Inside a toy clockwork, something must separate the spring from the gears and carry three of the moving pieces. Winding axis is x = y = 0, z toward the knob.

- Spring case below, face at z = −0.8; gear case above, face at z = 0.2. Both have the same outline: 15 mm wide from y = 7.5 to −5, then 19.2 mm down to −16.2.
- Pins of 1.3 mm pass through at (−7.9, −14.5), (5.8, 5.8), (−5.8, 5.8) and (7.9, −6.6).
- Passing freely: 5.4 mm arbor at the origin, 2.2 mm shaft at (0, −8.3), 3.3 mm barrel at (4.58, −11.16).
- To be borne: 1.0 mm pivots of the escape wheel at (−0.10, −12.24) and the pawl at (−3.81, −11.45). Their spacing sets the brake.
- To be carried: idler at (−4.09, −7.34), z = 0.8 to 2.4, bore 1.7 mm, with a recess 2.4 mm across and 0.4 deep in its lower face. That face has a gate mark and must not rub. Load about 2 N.

Quantity: 100,000 a year.

The two cases leave exactly 1.0 mm, so this is a flat ABS moulding of that thickness. The real question is how to locate it on four pins without binding.

Only two pins locate it. The one beside the brake has a round 1.32 mm hole, which keeps the pivots there true. The one at (5.8, 5.8) has a slot, 1.32 × 1.72 mm, pointing at the first, so it stops rotation but tolerates a change in spacing. The other two holes are 1.7 mm and touch nothing.

The arbor, shaft and barrel pass with 0.2 mm of clearance all round.

The idler runs on a moulded 1.6 mm axle. A 2.3 mm step at its foot enters the recess and holds the gated face 0.5 mm or more off the plate. It also means the idler seats only one way up. Two newtons at 0.5 mm above the step bend the axle with about 2.5 MPa.

CAD program (CadQuery, mm):

```python
"""Partition. It passes over the spring's arbor, bears the upper pivots of the escape wheel and the pawl, and carries the idler's stepped axle."""

import math
import cadquery as cq

LEAD = 0.2
PLAY = 0.1
VESTIGE = 0.5  # room for what is left of a gate
WALL, CASE_X = 1.0, 5.0  # of the two cases; closed, their outer faces lie at plus and minus CASE_X
FLOOR_X = CASE_X - WALL
SPRING_W = 3.0
PART_LO = -FLOOR_X + SPRING_W + 2 * PLAY  # faces of the partition
PART_HI = PART_LO + WALL
CASE_TOP, CASE_SHOULDER, CASE_BOTTOM = 7.5, -5.0, -16.2  # from the winding shaft
CASE_NARROW, CASE_WIDE, CASE_R, SHOULDER_R = 7.5, 9.6, 1.6, 0.4  # half depths, corners
PIN_D = 1.3
PIN_PLAY = 0.02
HOLE_PIN, SLOT_PIN, FREE_PINS, PIN_ROOM = (-7.9, -14.5), (5.8, 5.8), [(-5.8, 5.8), (7.9, -6.6)], 0.4  # room along the slot, and across the free holes
MODULE = 0.3
DRIVE_TEETH, IDLER_TEETH, CAM_PINION, CAM_TEETH, MID_PINION, MID_TEETH, ESCAPE_PINION = 38, 18, 10, 28, 8, 24, 8
CAM_DROP, TO_CAM, TO_MID, TO_ESCAPE, TO_PAWL = 8.3, -90, -32, 193, 168  # below the winding shaft; the way from each arbor to the next
AXLE_D = 1.6
STEP_D, STEP_DEEP = 2.3, 0.4  # a step of the axle holds the idler's gated face clear of the partition; it enters that face, so the idler seats one way only
PAWL_REACH = 3.8
PIVOT_D = 1.0
MID_BARREL_D = 3.3
CLUTCH_LO = PART_HI + PLAY
CLUTCH_T, WEB_T = 1.3, 0.8
WEB_LO = CLUTCH_LO + CLUTCH_T
DRIVE_HI = WEB_LO + WEB_T
IDLER_LO = CLUTCH_LO + VESTIGE
STEP_HI = IDLER_LO + STEP_DEEP - PLAY
CAM_WAIST_D = 2.2
ARBOR_D = 5.4


def polar(r, angle):
    return cq.Vector(r * math.cos(math.radians(angle)), r * math.sin(math.radians(angle)))


def bearing(way):
    return math.degrees(math.atan2(way.y, way.x))


WIND_AT = cq.Vector(0, 0)
CAM_AT = WIND_AT + polar(CAM_DROP, TO_CAM)
IDLER_REACH, IDLER_TO_CAM = MODULE * (DRIVE_TEETH + IDLER_TEETH) / 2, MODULE * (IDLER_TEETH + CAM_PINION) / 2
TO_IDLER = TO_CAM - math.degrees(math.acos((IDLER_REACH ** 2 + CAM_DROP ** 2 - IDLER_TO_CAM ** 2) / (2 * IDLER_REACH * CAM_DROP)))
IDLER_AT = WIND_AT + polar(IDLER_REACH, TO_IDLER)
MID_AT = CAM_AT + polar(MODULE * (CAM_TEETH + MID_PINION) / 2, TO_MID)
ESCAPE_AT = MID_AT + polar(MODULE * (MID_TEETH + ESCAPE_PINION) / 2, TO_ESCAPE)
PAWL_AT = ESCAPE_AT + polar(PAWL_REACH, TO_PAWL)


def turned(profile):
    """A body of revolution about z through the (radius, z) corners of its outside."""
    return (
        cq.Workplane("XZ")
        .polyline([(0, profile[0][1]), *profile, (0, profile[-1][1])])
        .close()
        .revolve(360, (0, 0, 0), (0, 1, 0))
    )


def bore(d, mouth, end):
    """The tool for a hole from z = mouth to z = end, with a lead-in at its mouth."""
    return turned([(d / 2 + LEAD, mouth), (d / 2, mouth + math.copysign(LEAD, end - mouth)), (d / 2, end)])


def case_plate():
    side = [(CASE_WIDE, CASE_BOTTOM), (CASE_WIDE, CASE_SHOULDER), (CASE_NARROW, CASE_SHOULDER), (CASE_NARROW, CASE_TOP)]
    return (
        cq.Workplane("XY", origin=(0, 0, PART_LO))
        .polyline([*side, *[(-x, y) for x, y in side[::-1]]])
        .close()
        .extrude(WALL)
        .edges("|Z").edges("not (>Y or <Y)").fillet(SHOULDER_R)
        .edges("|Z").edges(">Y or <Y").fillet(CASE_R)
    )


part = case_plate()
for at, d in ((WIND_AT, ARBOR_D), (CAM_AT, CAM_WAIST_D), (MID_AT, MID_BARREL_D)):
    part = part.pushPoints([(at.x, at.y)]).circle(d / 2 + LEAD).cutThruAll()

part = (
    part.pushPoints([SLOT_PIN])
    .slot2D(PIN_ROOM + PIN_D + PIN_PLAY, PIN_D + PIN_PLAY, bearing(cq.Vector(*SLOT_PIN) - cq.Vector(*HOLE_PIN)))
    .cutThruAll()
)
part = part.edges(
    cq.selectors.BoxSelector(
        (SLOT_PIN[0] - PIN_D, SLOT_PIN[1] - PIN_D, PART_LO - PLAY),
        (SLOT_PIN[0] + PIN_D, SLOT_PIN[1] + PIN_D, PART_LO + PLAY),
        boundingbox=True,
    )
).chamfer(LEAD)

part = part.cut(bore(PIN_D + PIN_PLAY, PART_LO, PART_HI).translate(cq.Vector(*HOLE_PIN)))
for at in FREE_PINS:
    part = part.cut(bore(PIN_D + PIN_ROOM, PART_LO, PART_HI).translate(cq.Vector(*at)))
for at in (ESCAPE_AT, PAWL_AT):
    part = part.cut(bore(PIVOT_D + PLAY, PART_LO, PART_HI).translate(at))

axle = turned([(STEP_D / 2, PART_HI), (STEP_D / 2, STEP_HI), (AXLE_D / 2, STEP_HI), (AXLE_D / 2, DRIVE_HI - LEAD), (AXLE_D / 2 - LEAD, DRIVE_HI)])
result = part.union(axle.translate(IDLER_AT))
```
